When a hatch of our robot is locked, a steel cam turns behind the side panel. It must not rub on the rubber edging there. Design the small piece that it slides on: four per robot, 240 a year.

Measure outwards from the hatch's side edge, and inwards from the aluminium panel's inner face. The rubber edging starts 1 mm from the hatch's edge, lies 1.5 mm thick on the panel, and ends at 12. The cam's tip is 20 wide, reaches out to 11 mm, and its sliding face is 3 mm in from the panel. It presses towards the panel with about 40 N. A sponge strip that seals the bay also crosses here, from 13 to 22 mm, and needs a smooth surface. The panel is painted on the outside, so nothing may show there.

The cam's face is 3 mm from the panel, so the piece is 3 mm thick. Almost half of its length lies over the edging, where it is cut back by 1.5 mm to bridge the rubber. That step runs to 13, so it clears the edging's end by 1 mm. The cam's 40 N push the thin half onto the edging behind it, so it is backed and hardly bends.

Beyond the step, the full thickness lies on the panel from 13 to 27. That gives 14 x 24 mm for adhesive, and no screw shows outside. It also reaches past the sponge strip, which ends at 22, so the strip's whole width lies on one flat face.

It is 24 wide for a 20 mm cam, with its corners rounded by 2. I print it in PA12. The steel slides well on it, and a stepped piece this small needs no mould at 240 a year.

The part in CadQuery (millimetres):

```python
"""Cam keeper."""

import cadquery as cq

SIDE_Y = 374
PANEL_T = 2
HATCH_Y = 385

LOCK_DEPTH = 16
EDGING_BACK = 370.5


def make_cam_keeper():
    """Bonded behind the panel; the cam slides on it, and not on the rubber. x points away from the hatch, z inward"""
    face, back = SIDE_Y - PANEL_T - (HATCH_Y - LOCK_DEPTH), SIDE_Y - PANEL_T - EDGING_BACK
    p = (
        cq.Workplane("XY", origin=(1, 0, 0))
        .box(26, 24, face, centered=(False, True, False))
        .edges("|Z")
        .fillet(2)
    )
    return p.cut(cq.Workplane("XY").box(13, 24, back, centered=(False, True, False)))


result = make_cam_keeper()
```
